The piston of a gripper's double-acting cylinder works in an oval bore of 60 x 44 mm at up to 8 bar. Heights count from the cover it rests on. It must stop after 13 mm against a ledge at 29 mm, above which the chamber narrows to 56.4 x 44.4 mm and ends at 35.5 mm. Four springs, 14 mm across and 68.5 mm free, stand at (±15, ±8) with their upper ends at 51.5 mm; they need 49 mm of length at rest. A 12 mm rod with an M6 thread ends on the centre line at 14.5 mm, and a magnet post with an M3 stud stands at (0, -18.8). A lip seal needs a groove 4 mm wide and 2.5 mm deep from the bore, a 2.5 x 1.55 mm guide strip another. Build 400 a year.

I mill the piston from 7075-T6, because the pockets and grooves leave thin walls. The outline is 59.5 x 43.5 mm, so only seal and guide strip touch the bore.

The rim ends at 16 mm and meets the ledge after 13 mm of travel. Above it a crown 55.4 mm long rises to 20.5 mm and passes into the narrower chamber, which gives the spring pockets depth. These are 18 mm deep and 14.6 mm wide, and guide springs that are slender enough to buckle.

Their floors lie at 2.5 mm, as the springs' length asks, and are 1.5 mm thick at the thinnest. At 8 bar such a floor sees 0.75 x 0.8 x 7.3²/1.5² = 14 MPa. Between pocket and seal groove 1.6 mm of wall remains.

Underneath, only a hub 22 mm wide and 1 mm high touches the cover, so air can spread under the whole piston. The rod sits in a 6 mm deep socket, with its screw sunk from below.

The model, in build123d:

```python
"""Piston. Origin in the middle of the hub's underside."""

from collections import namedtuple
from build123d import *

Thread = namedtuple("Thread", "d pitch depth drilled")  # depths of the tap's tip, three pitches or more past the screw's, and of the core hole
Bore = namedtuple("Bore", "d depth")
UP = (0, 0, 1)
DOWN = (0, 0, -1)
ON_FLOOR = (Align.CENTER, Align.CENTER, Align.MIN)
HANGING = (Align.CENTER, Align.CENTER, Align.MAX)
SIDES = (1, -1)
LEAD = 0.3
BORE_L, BORE_W = 60, 44  # polished to Ra 0.4
PISTON_H, RIM_H, CROWN_L, PISTON_PLAY = 20.5, 16, 55.4, 0.5  # only band and seal touch the bore
HUB_D, HUB_H, SKIRT_RELIEF, SKIRT_TOP = 22, 1, 1.5, 3  # let the air in under the piston
GROOVE_Z, GROOVE_W, GROOVE_DEPTH = 4.9, 4, 2.5  # piston seal; depth from the bore
BAND_Z, BAND_GROOVE_W, BAND_GROOVE_DEPTH = 10, 2.6, 1.6  # guide band; depth from the bore
PISTON_SINK, BOLT_HOLE = Bore(10.5, 8), 6.4
SPRING_X = 15
SPRING_Y = 8
SPRING_SEAT_D = 14.6
SPRING_FLOOR = 2.5
SPRING_LEAD = 0.5
ROD_D = 12
PISTON_SOCKET = Bore(ROD_D, 6)
POST_Y = -18.8
POST_THREAD = Thread(3, 0.5, 6.5, 7.3)


def four(x, y, z):
    return [(i * x, j * y, z) for i in SIDES for j in SIDES]


def hole(spots, out, d, depth, lead=0):
    """Holes that start at spots, on a face that looks toward out."""
    with Locations(*[Plane(spot, z_dir=out) for spot in spots]):
        Cylinder(d / 2, depth, align=HANGING, mode=Mode.SUBTRACT)
        if lead:
            Cone(d / 2, d / 2 + lead, lead, align=HANGING, mode=Mode.SUBTRACT)


def tapped(spots, out, thread, lead=0):
    hole(spots, out, thread.d - thread.pitch, thread.drilled)
    hole(spots, out, thread.d, thread.depth, lead)


def oval(z, grow=0, length=BORE_L):
    """The bore's outline at height z, grown all round."""
    with BuildSketch(Plane.XY.offset(z), mode=Mode.PRIVATE) as outline:
        SlotOverall(length + 2 * grow, BORE_W + 2 * grow)
    return outline.sketch


def at_height(part, z):
    return part.edges().filter_by_position(Axis.Z, z - 0.001, z + 0.001).filter_by(Plane.XY)


with BuildPart() as piston:
    extrude(oval(SKIRT_TOP, -PISTON_PLAY / 2), RIM_H - SKIRT_TOP)
    extrude(oval(RIM_H, -PISTON_PLAY / 2, CROWN_L + PISTON_PLAY), PISTON_H - RIM_H)
    chamfer(at_height(piston, PISTON_H), LEAD)
    extrude(oval(HUB_H, -SKIRT_RELIEF), SKIRT_TOP - HUB_H)
    Cylinder(HUB_D / 2, HUB_H, align=ON_FLOOR)
    for z, width, depth in ((GROOVE_Z, GROOVE_W, GROOVE_DEPTH), (BAND_Z, BAND_GROOVE_W, BAND_GROOVE_DEPTH)):
        extrude(oval(z) - oval(z, -depth), width, dir=UP, mode=Mode.SUBTRACT)
    hole(four(SPRING_X, SPRING_Y, PISTON_H), UP, SPRING_SEAT_D, PISTON_H - SPRING_FLOOR, lead=SPRING_LEAD)
    hole([(0, 0, PISTON_H)], UP, *PISTON_SOCKET, lead=LEAD)
    hole([(0, 0, 0)], DOWN, *PISTON_SINK)
    hole([(0, 0, 0)], DOWN, BOLT_HOLE, PISTON_H)
    tapped([(0, POST_Y, PISTON_H)], UP, POST_THREAD)

result = piston.part
```
